Each of a robot's two wheel brackets swings through 4 degrees on a pair of hinge pins, and twelve such pins are needed a year. Measured inward from the outer face of a fixed steel wall, the pin passes the wall's reamed 8 mm hole (0 to 3 mm) and then a flanged bush of 8 mm bore in the bracket (3.5 to 9 mm), and a motor's side stands at 14 mm. It carries up to 350 N across its axis, indoors, and must come out for service; the bracket can float 0.5 mm either way before a bush's flange meets its wall, and that thrust must stay off whatever retains the pin.

Only 5 mm lie between the bush and the motor, so I choose a headed pin with a flat snap-on clip: a 14 x 3 mm head outside and a 7 mm groove for a standard E-clip inside. The pin ends at 12.5 mm, 1.5 mm short of the motor.

The groove starts at 9.7 mm. That leaves 0.7 mm beside the bush, more than the bracket's 0.5 mm float, so the opposite bush's flange meets its wall before the clip is loaded.

The shank is 7.96 mm for a running fit. The load acts about 4.75 mm from the middle of the wall, so 350 N bends the pin to about 34 MPa, and the bush sees 350 / (8 x 5.5) = 8 MPa. C45 has ample margin. Head, shank and groove are all round, so the pin is turned from bar, parted off and faced, then blackened. A 0.5 mm chamfer leads it into the bush.

The model, in OpenSCAD:

```openscad
// Pivot pin.

$fn = 96;

CRADLE_T = 4;
PIVOT_D = 8;
PIVOT_HEAD = [14, 3];
PIVOT_L = 12.5;
PIVOT_SLACK = 0.7;
CLIP_D = 7;  // DIN 6799, 7
CLIP_GROOVE = 1;
CHEEK_X = 49;
CHANNEL_X = 51;
CHANNEL_T = 3;
LEAD_IN = 0.5;

CLIP_AT = CHANNEL_X + CHANNEL_T - CHEEK_X + CRADLE_T + PIVOT_SLACK;

// A round piece, from the (diameter, z) corners of its half section.
module turned(profile) {
    rotate_extrude()
        polygon([for (p = profile) [p[0] / 2, p[1]]]);
}

module pivot_pin() {
    head = PIVOT_HEAD[0];
    thick = PIVOT_HEAD[1];
    shank = PIVOT_D - 0.04;
    far = CLIP_AT + CLIP_GROOVE;

    turned([
        [0, -thick],
        [head, -thick],
        [head, 0],
        [shank, 0],
        [shank, CLIP_AT],
        [CLIP_D, CLIP_AT],
        [CLIP_D, far],
        [shank, far],
        [shank, PIVOT_L - LEAD_IN],
        [shank - 2 * LEAD_IN, PIVOT_L],
        [0, PIVOT_L]
    ]);
}

pivot_pin();
```
